Seat for a bicycle tyre and tube between two flat wheel discs, which form the rim's flanges. Datum: the wheel's axis and the inner disc's face.
- Tyre: ISO 5775, 406 mm bead seat, 33 mm between the discs.
- Twelve spacers, 12 mm across, stand between the discs on a 387.6 mm circle. They are to centre this part.
- The tube's valve, 7 mm thick, comes inward at mid-width. Tyre, tube and valve go on together from the outer side while that disc is off.
- A woven tape will lie over the seat.
- Inflated to 1.5 bar. The wheel's load reaches the rim through the tyre's beads.
- Outdoor use, with wet and grit.
- 200 a year.

At 200 a year, rolling a strip beats turning a ring of this size from plate. A 33 mm strip of 3 mm 5052-H32 is laser cut, rolled to 406 mm outside and butt welded. The seam is dressed flush so that it cannot chafe the tube.

With a 3 mm wall the inside is 400 mm. The spacers reach out to 399.6 mm, so they centre the band with 0.2 mm of play all round, and it needs no screws of its own.

The valve needs a way in from the outer edge, so the hole is a 9 mm slot open on that side, rounded at mid-width. It leaves 12 mm of the strip. The tube presses the ring together with 0.15 × 203 × 33 = 1,005 N, about 28 MPa on average in that remaining 12 × 3 mm. This push acts at mid-width, 10.5 mm from the middle of what remains, so it also bends it with 1,005 × 10.5 = 10,550 N mm. Over 3 × 12² / 6 = 72 mm³ that adds 147 MPa, which makes 175 MPa at the slot's root. 5052-H32 is only sure to reach 160 MPa before it yields, so the root may yield a little. The strip still holds: it bends through only at about 1.5 × 72 × 160 = 17,300 N mm, 1.6 times the load. The seam lies opposite, away from the slot.

CAD program (OpenSCAD, mm):

```openscad
// Rim band.

$fn = 360;

BEAD_D = 406;
RIM_W = 33;
DISC_T = 3;
VALVE_SLOT = 9;

eps = 0.01;

module ring(outside, inside, low, high) {
    translate([0, 0, low])
        difference() {
            cylinder(d = outside, h = high - low);
            translate([0, 0, -eps])
                cylinder(d = inside, h = high - low + 2 * eps);
        }
}

module slot(length, width) {
    hull()
        for (y = [-length / 2, length / 2])
            translate([0, y])
                circle(d = width);
}

module band() {
    difference() {
        ring(BEAD_D, BEAD_D - 2 * DISC_T, 0, RIM_W);
        // open slot, so that the valve slides in with the tyre; the rim tape covers it
        rotate([90, 0, 90])
            linear_extrude(BEAD_D)
                translate([0, RIM_W])
                    slot(RIM_W, VALVE_SLOT);
    }
}

band();
```
